This part holds a gearmotor on the drive of an outdoor water monitor and forms the lower half of its weatherproof housing. Datum: the adapter face that it stands on, with heights measured toward the motor.

- Adapter: 55 mm square, recess of 44 diameter and 7 deep, four M4 threads on a 44 mm square. An O-ring lies in its face at 50.6 mean diameter.
- Gearmotor: mounting face at height 3, pilot 25 × 2, four M4 threads on a 35 circle. Body up to 45 across, torque 2.7 N m. Its shaft points down through the adapter.
- Cover: a closed can, 54 outside, mouth at height 51. Inside the mouth is a lead-in 1.8 long, then a plain bore of 51.8 up to 55.2, then an M51 × 1 thread.
- One cable gland, M12 × 1.5 with a 6 mm thread, leaves sideways at height 33 and needs a flat seat of 20.
- IP65; the can comes off for service.
- 600 a year are needed.

Everything but the square flange and the gland is round, so the head is turned from 6061 and then milled. It is tumbled and anodised for the weather.

A 2 mm spigot centres it in the adapter's recess, and the flange above, 5 thick, covers the O-ring. The motor stands on an inner floor with a 25.1 hole for its pilot; its screws enter from below, before the head is fitted. The 47 bore leaves 1 mm round the motor.

The gland needs a flat where the shell is only 54 across. A wider band is left in turning and milled down to a round boss of 22, whose face lies 31 from the axis. That gives 7.5 of wall for the 6 mm thread.

At the top an M51 thread takes the can. The O-ring groove lies 2 behind the shoulder, past the can's lead-in, so the ring seals on plain bore. A 1.5 cord in a 1.2 gap is squeezed 20%.

The model, in build123d:

```python
"""Can head. z runs toward the motor; the adapter's face, from which the brief measures heights, lies at z = 78."""

import math
from build123d import *

UP = (0, 0, 1)
NH_D = 77.9
CAN_M = 51
GLAND_M = 12
PITCH = {3: 0.5, 4: 0.7, 5: 0.8, 6: 1, 8: 1.25, 10: 1.5, 12: 1, 20: 1, 25: 1.5, 32: 1, 51: 1, 76: 1.5, NH_D: 3.387}


def polar(r, angle, *z):
    return (r * math.cos(math.radians(angle)), r * math.sin(math.radians(angle)), *z)


def drilled(at, along, d, depth, **more):
    return {"at": at, "along": along, "d": d, "depth": depth, **more}


def tapped(at, along, m, thread, depth=None, pitch=None):
    pitch = pitch or PITCH[m]
    return drilled(at, along, round(m - pitch + 0.01, 1), depth or thread + 2 * pitch, tap=m, tap_depth=thread, pitch=pitch)


def corners(a, b=None):
    return [(i * a, j * (b or a)) for i, j in ((1, 1), (-1, 1), (-1, -1), (1, -1))]


PLATE = 55
PLATE_CORNER = 5.5
PLATE_Z1 = 78
PLATE_BOLTS = 22
RECESS_D = 44
CAN_D = 54
CAN_NECK_D = 51
CAN_FLANGE = 83
CAN_SHOULDER = 96
CAN_SEAM = 129
GLAND_Z = 111
GLAND_FLAT = 31
GLAND_SEAT = 22
GLAND_PITCH = 1.5
HEAD_BAND, HEAD_BLEND, PLINTH = 33.3, 6, 27.2  # the gland's round boss is milled from a turned band, and stands on a low plinth
MOTOR_FACE, MOTOR_PCD, HEAD_BORE, HEAD_END = 81, 35, 47, 140
CAN_SEAT_R = 25.9
HEAD_LAND = 2
HEAD_GROOVE = (24.7, CAN_SEAM + HEAD_LAND, CAN_SEAM + HEAD_LAND + 2.2)  # thread relief, and seat of an O-ring 49 x 1.5, squeezed 20 %
HEAD_OUT = [(RECESS_D / 2 - 0.5, PLATE_Z1 - 2), (RECESS_D / 2 - 0.04, PLATE_Z1 - 1.5), (RECESS_D / 2 - 0.04, PLATE_Z1), (36, PLATE_Z1), (36, CAN_FLANGE), (CAN_NECK_D / 2, CAN_FLANGE), (CAN_NECK_D / 2, CAN_SHOULDER - 4),
            (CAN_D / 2, CAN_SHOULDER), (HEAD_BAND, CAN_SHOULDER + HEAD_BAND - CAN_D / 2), (HEAD_BAND, GLAND_Z + GLAND_SEAT / 2 + 1), (CAN_D / 2, GLAND_Z + GLAND_SEAT / 2 + 1),
            (CAN_D / 2, CAN_SEAM - 0.3), (CAN_D / 2 - 0.3, CAN_SEAM), (CAN_SEAT_R - 0.1, CAN_SEAM), (CAN_SEAT_R - 0.1, HEAD_GROOVE[1]), (CAN_M / 2, HEAD_GROOVE[2]),
            (CAN_M / 2, HEAD_END - 0.7), (CAN_M / 2 - 0.7, HEAD_END)]
HEAD_IN = [(12.55, PLATE_Z1 - 2), (12.55, MOTOR_FACE), (HEAD_BORE / 2, MOTOR_FACE), (HEAD_BORE / 2, HEAD_END)]
HEAD_HOLES = [*[drilled(polar(MOTOR_PCD / 2, 45 + 90 * k, PLATE_Z1 - 2), UP, 4.5, MOTOR_FACE - PLATE_Z1 + 2) for k in range(4)], *[drilled((x, y, PLATE_Z1), UP, 4.5, CAN_FLANGE - PLATE_Z1) for x, y in corners(PLATE_BOLTS)]]
HEAD_GLAND = tapped((GLAND_FLAT, 0, GLAND_Z), (-1, 0, 0), GLAND_M, 11.5, 13, GLAND_PITCH)


def section(points, plane=Plane.XZ):
    with BuildSketch(plane) as sketch:
        with BuildLine():
            for a, b in zip(points, [*points[1:], points[0]]):
                if len(b) == 3:
                    RadiusArc(a[:2], b[:2], b[2])
                else:
                    Line(a[:2], b)
        make_face()
    return sketch.sketch


def retraced(points):
    """The same outline from its other end."""
    return [(*a[:2], *[-radius for radius in b[2:]]) for a, b in zip(points[::-1], [(), *points[:0:-1]])]


def wall(outside, inside=None):
    """The half section of a turned piece. Without an inside it is solid; an inside that starts or ends on the axis is blind."""
    foot, head = (0, outside[0][1]), (0, outside[-1][1])
    if not inside:
        return section([*outside, head, foot])
    return section([*outside, *([] if inside[-1][0] else [head]), *retraced(inside), *([] if inside[0][0] else [foot])])


def groove(r, z0, z1, depth=6):
    """Cuts a square groove to radius r: from outside, or with a negative depth from inside."""
    revolve(section([(r, z0), (r + depth, z0), (r + depth, z1), (r, z1)]), Axis.Z, mode=Mode.SUBTRACT)


def drill(holes):
    for hole in holes:
        r, deep = hole.get("ream", hole["d"]) / 2, hole["depth"]
        mouth = [(r, -1)]
        if "tap" in hole:
            mouth = [(hole["tap"] / 2, -1), (hole["tap"] / 2, hole["tap_depth"]), *[(r, hole["tap_depth"])] * (hole["tap_depth"] < deep)]
        if "countersink" in hole:
            mouth = [(hole["countersink"] / 2, 0), (r, hole["countersink"] / 2 - r)]
        plane = Plane(hole["at"], z_dir=hole["along"])
        points = [(0, mouth[0][1]), *mouth, (r, deep), (0, deep + (0 if hole.get("flat") else 0.6 * r))]
        revolve(section(points, Plane(hole["at"], x_dir=plane.x_dir, z_dir=-plane.y_dir)), Axis(hole["at"], hole["along"]), mode=Mode.SUBTRACT)


def slab(sketch, z0, z1, mode=Mode.ADD):
    extrude(sketch.moved(Pos(0, 0, z0)), z1 - z0, dir=UP, mode=mode)


def trim(sketch, z0, z1):
    """Cuts away what stands outside an outline, between two heights."""
    slab(disc(100) - sketch, z0, z1, Mode.SUBTRACT)


def disc(r, at=(0, 0)):
    with BuildSketch() as sketch:
        with Locations(at):
            Circle(r)
    return sketch.sketch


def kinks(sketch):
    """The corners of a sketch, without the points where one curve runs smoothly into the next."""
    ends = [(edge @ t, edge % t) for edge in sketch.edges() for t in (0, 1)]
    ways = lambda v: [along for at, along in ends if (at - Vector(v)).length < 0.01]
    return [v for v in sketch.vertices() if abs(ways(v)[0].dot(ways(v)[1])) < 0.98]


def plate_outline():
    with BuildSketch() as sketch:
        Rectangle(PLATE, PLATE)
        chamfer(sketch.vertices(), PLATE_CORNER)
    return sketch.sketch


def pad_outline(r, face, width, blend):
    """A round shell with a flat pad for a gland on +x."""
    with BuildSketch() as sketch:
        Circle(r)
        with Locations((face / 2, 0)):
            Rectangle(face, width)
        fillet([v for v in kinks(sketch) if v.X < r], blend)
    return sketch.sketch


side = Plane((PLINTH, 0, GLAND_Z), x_dir=(0, 1, 0), z_dir=(1, 0, 0))
with BuildPart() as head:
    revolve(wall(HEAD_OUT, HEAD_IN), Axis.Z)
    groove(*HEAD_GROOVE)
    trim(plate_outline(), PLATE_Z1, CAN_FLANGE)
    trim(pad_outline(CAN_D / 2, GLAND_FLAT, GLAND_SEAT + 1, HEAD_BLEND), CAN_SHOULDER, CAN_SEAM)
    extrude(side * (disc(GLAND_SEAT) - disc(GLAND_SEAT / 2)), GLAND_FLAT - PLINTH, mode=Mode.SUBTRACT)
    drill([*HEAD_HOLES, HEAD_GLAND])

result = head.part
```
